This is the middle casing of a 60 mm servo motor. It grips the stator core and leads its heat away. Sizes are in mm, z from the front end, x and y from the axis as seen from the rear, y up.

- Core: steel, 56.09 across, from z = 8 to 50. It must not turn at 4.5 N m or work loose at 90 °C, and has to stop at z = 8.
- Front neighbour: spigot 55.46 across, 3 long. Rear neighbour: spigot 55.96, 3 long, shouldered at z = 63. Both carry O-rings.
- Four M3 tie screws pass at (15.8, 26.3) and each quarter turn.
- M4 mounting screws are reached along the outside at (±24.75, ±24.75), heads 7 across.
- Power receptacle: on a flat top at y = 29.7, centred at x = -7.3, z = 51.5. Its rails, 10.8 wide and 12.2 long, enter at x = -5.35.
- An M3 earth screw at x = -14, z = 52.6 needs bare metal.
- 30,000 a year.

The outline is the same along the whole length, so I saw it from an extrusion in 6063-T6, which conducts well. It is a 59.4 mm square with recessed corners and flats 39.4 wide, leaving room for the mounting screws' heads.

The bore is 56 for the core and 55.5 ahead of z = 8. That 0.25 ledge stops the core. The 0.09 interference loses 56 x 11e-6 x 70 = 0.043 by 90 °C, so the grip remains. Hoop stress averages at most 70,000 x 0.09 / 56 = 112 MPa. The 1.5 wall at the recesses sees more and is to be tested. Both bores are cut in one chucking, so the two spigots line up.

The 3.4 tie holes sit beside the recesses, where the section is thick, and still leave about 1 mm to the bore. A window of 11.1 x 12.5 admits the receptacle's rails. The earth screw uses a corner without a tie screw: below a ledge 0.8 deep it finds about 4.6 of thread.

The model, in FreeCAD:

```python
"""Stator shell, with its front end at z = 0.

A name that ends in _AT is a distance behind the motor's mounting face, which lies 8.5 ahead of that end.
"""

import FreeCAD as App
import Part
from FreeCAD import Vector

CLEARANCE = {1.6: 1.8, 2: 2.2, 2.5: 2.7, 3: 3.4}
BODY = 59.4
FLAT = 39.4
EDGE_R = 2
RECESS_R = 4
SHELL_AT = 8.5
HOUSING_AT = 71.5
CORNER = (15.8, 26.3)  # tie screws here, a quarter turn apart
TIE_HOLE = CLEARANCE[3]
LEAD_IN = 0.3
FRONT_SPIGOT_D = 55.5
STACK_AT = 16.5
STATOR_D = 56
POWER_X = 7.3
POWER_AT = 60
WINDOW, WINDOW_X, WINDOW_R, WINDOW_DEPTH = (11.1, 12.5), -1.95, 1.6, 6  # from the middle of the power receptacle
EARTH = (6.7, 1.1)
LEDGE_SIZE = (10, 6.2)
LEDGE_DEPTH = 0.8


def pinwheel(x, y):
    return [(x, y), (-y, x), (-x, -y), (y, -x)]


TIES = pinwheel(*CORNER)


def body(length):
    """The shell's outer form, a square with recessed corners."""
    wide = Part.makeBox(BODY, FLAT, length, Vector(-BODY / 2, -FLAT / 2, 0))
    tall = Part.makeBox(FLAT, BODY, length, Vector(-FLAT / 2, -BODY / 2, 0))
    block = wide.fuse(tall).removeSplitter()
    upright = [e for e in block.Edges if e.BoundBox.ZLength > length / 2]
    inner = lambda e: max(abs(e.CenterOfMass.x), abs(e.CenterOfMass.y)) < BODY / 2 - 1
    block = block.makeFillet(RECESS_R, [e for e in upright if inner(e)])
    upright = [e for e in block.Edges if e.BoundBox.ZLength > length / 2]
    return block.makeFillet(EDGE_R, [e for e in upright if not inner(e)])


def to_axis(side):
    """All that lies between a turned contour and the axis."""
    points = [*side, (0, side[-1][1]), (0, side[0][1]), side[0]]
    section = Part.Face(Part.makePolygon([Vector(r, 0, z) for r, z in points]))
    return section.revolve(Vector(0, 0, 0), Vector(0, 0, 1), 360)


def mouth(d, z, way):
    """The lead-in of a bore that runs from z along way."""
    return [(d / 2 + LEAD_IN, z), (d / 2, z + way * LEAD_IN)]


def step_down(d, next_d, z):
    return [(d / 2, z), (next_d / 2, z)]


def top_face(y, z=0, x=0):
    """A placement on the upper side of a piece that lies along the shaft."""
    return App.Placement(Vector(x, y, z), App.Rotation(Vector(-1, 0, 0), Vector(0, 0, 1), Vector(0, 1, 0), "ZXY"))


def rounded(w, h, r, depth, at=(0, 0)):
    """A block with rounded corners that reaches depth below z = 0."""
    block = Part.makeBox(w, h, depth, Vector(at[0] - w / 2, at[1] - h / 2, -depth))
    return block.makeFillet(r, [e for e in block.Edges if e.BoundBox.ZLength > depth / 2])


SHELL_LENGTH = HOUSING_AT - SHELL_AT
SHELL_BORE = [*mouth(STATOR_D, SHELL_LENGTH, -1), *step_down(STATOR_D, FRONT_SPIGOT_D, STACK_AT - SHELL_AT), *mouth(FRONT_SPIGOT_D, 0, 1)[::-1]]
LEDGE_XY = (EARTH[0] - (LEDGE_SIZE[0] - LEDGE_SIZE[1]) / 2, EARTH[1])


def shell_window():
    """The window under the power receptacle, and the ledge for the earth screw beside it"""
    return [
        rounded(*WINDOW, WINDOW_R, WINDOW_DEPTH, (WINDOW_X, 0)),
        rounded(*LEDGE_SIZE, WINDOW_R, LEDGE_DEPTH, LEDGE_XY),
    ]


seat = top_face(BODY / 2, POWER_AT - SHELL_AT, -POWER_X)
shell = body(SHELL_LENGTH)
shell = shell.cut(to_axis(SHELL_BORE))
for x, y in TIES:
    shell = shell.cut(Part.makeCylinder(TIE_HOLE / 2, SHELL_LENGTH, Vector(x, y, 0)))
earth_hole = Part.makeCylinder(3 / 2, 8, Vector(*EARTH, -8))
for tool in [*shell_window(), earth_hole]:
    shell = shell.cut(tool.transformed(seat.toMatrix()))

result = shell
Part.show(result)
```
